Inside the robot's torso we need one upright carrier for the electronics, so that they can be wired on the bench and dropped in as a unit. Heights are from the floor, y from the centre line.

It bolts to the rear faces of two uprights at y ±68, with M5 slot nuts at heights 196 and 415. The front panel's M4 inserts touch its front face at y ±95, heights 178 and 348, and are screwed from behind.

On the rear face:
- a 0.9 kg computer, 117 × 112 mm, with M3 threads on a 90 mm square centred at height 351;
- a power board, 200 × 86 mm, with M3 holes 100 × 60 mm apart, centred at 247;
- two round motor driver boards at y ±30, height 168, each with three M3 holes on a 38 mm circle at 60, 180 and 300°. Each has a chip that must shed heat through a pad into the carrier.

Free room: heights 105 to 440, y ±130. Thirty a year.

Everything sits on one plane, so a flat plate does the job and needs no bends. It is laser-cut from 3 mm S235, drilled and zinc-plated. It measures 210 × 293 mm with 8 mm corners, which just takes in the 200 mm board and the panel's screws at y ±95.

Steel lets the ten board screws go straight into tapped holes: M3 in 3 mm has six turns, and no nuts have to be reached from the front. The same metal spreads the heat of the two driver chips through their pads.

The computer has its own threads, so it gets four 3.4 mm clearance holes and is screwed from the front before the plate goes in. The uprights take four M5 screws through 5.5 mm holes. Four 4.5 mm holes for the front panel give its printed bosses a little room to settle.

The part in FreeCAD (millimetres):

```python
"""Tray, drawn lying on its front face: X is the brief's y, Y is the height from the floor, and Z runs from the front face to the rear."""

import math
import FreeCAD as App
import Part
from FreeCAD import Vector

PANEL_BOSSES = [(y, z) for y in (-95, 95) for z in (178, 348)]  # front panel to tray
UPRIGHT_Y = 68
TRAY_BOLTS = (196, 415)
TRAY_T, TRAY_HALF, TRAY_Z = 3, 105, (135, 428)
POWER_Z = 247
POWER_PITCH = (100, 60)
WHEEL_DRIVER_AT = (30, 168)
COMPUTER_Z = 351
COMPUTER_PITCH = 90
STACK_CIRCLE = 38
STACK_AT = (60, 180, 300)
CLEAR = {2.5: 2.9, 3: 3.4, 4: 4.5, 5: 5.5, 6: 6.6}


def polar(r, angle):
    return (r * math.cos(math.radians(angle)), r * math.sin(math.radians(angle)))


def corners_of(width, height):
    return [(i * width / 2, k * height / 2) for i in (-1, 1) for k in (-1, 1)]


def drill(piece, holes):
    """Takes the holes out of the part that is being built."""
    tools = [Part.makeCylinder(d / 2, TRAY_T + 2, Vector(y, z, -1)) for y, z, d in holes]
    return piece.cut(tools)


SIDES = (-1, 1)
DRIVER_HOLES = [polar(STACK_CIRCLE / 2, a) for a in STACK_AT]
POWER_SPOTS = [(y, POWER_Z + z) for y, z in corners_of(*POWER_PITCH)]
WHEEL_DRIVERS = [(s * WHEEL_DRIVER_AT[0], WHEEL_DRIVER_AT[1]) for s in SIDES]
TRAY_NUTS = [(s * UPRIGHT_Y, z, CLEAR[5]) for s in SIDES for z in TRAY_BOLTS]
TRAY_PANEL = [(y, z, CLEAR[4]) for y, z in PANEL_BOSSES]
TRAY_COMPUTER = [(y, COMPUTER_Z + z, CLEAR[3]) for y, z in corners_of(COMPUTER_PITCH, COMPUTER_PITCH)]
TRAY_THREADS = [(y, z, 3) for y, z in POWER_SPOTS + [(y + h[0], z + h[1]) for y, z in WHEEL_DRIVERS for h in DRIVER_HOLES]]
TRAY_HOLES = TRAY_NUTS + TRAY_PANEL + TRAY_COMPUTER + TRAY_THREADS

piece = Part.makeBox(2 * TRAY_HALF, TRAY_Z[1] - TRAY_Z[0], TRAY_T, Vector(-TRAY_HALF, TRAY_Z[0], 0))
corners = [e for e in piece.Edges if e.BoundBox.ZLength > TRAY_T / 2]
piece = piece.makeFillet(8, corners)

result = drill(piece, TRAY_HOLES)
Part.show(result)
```
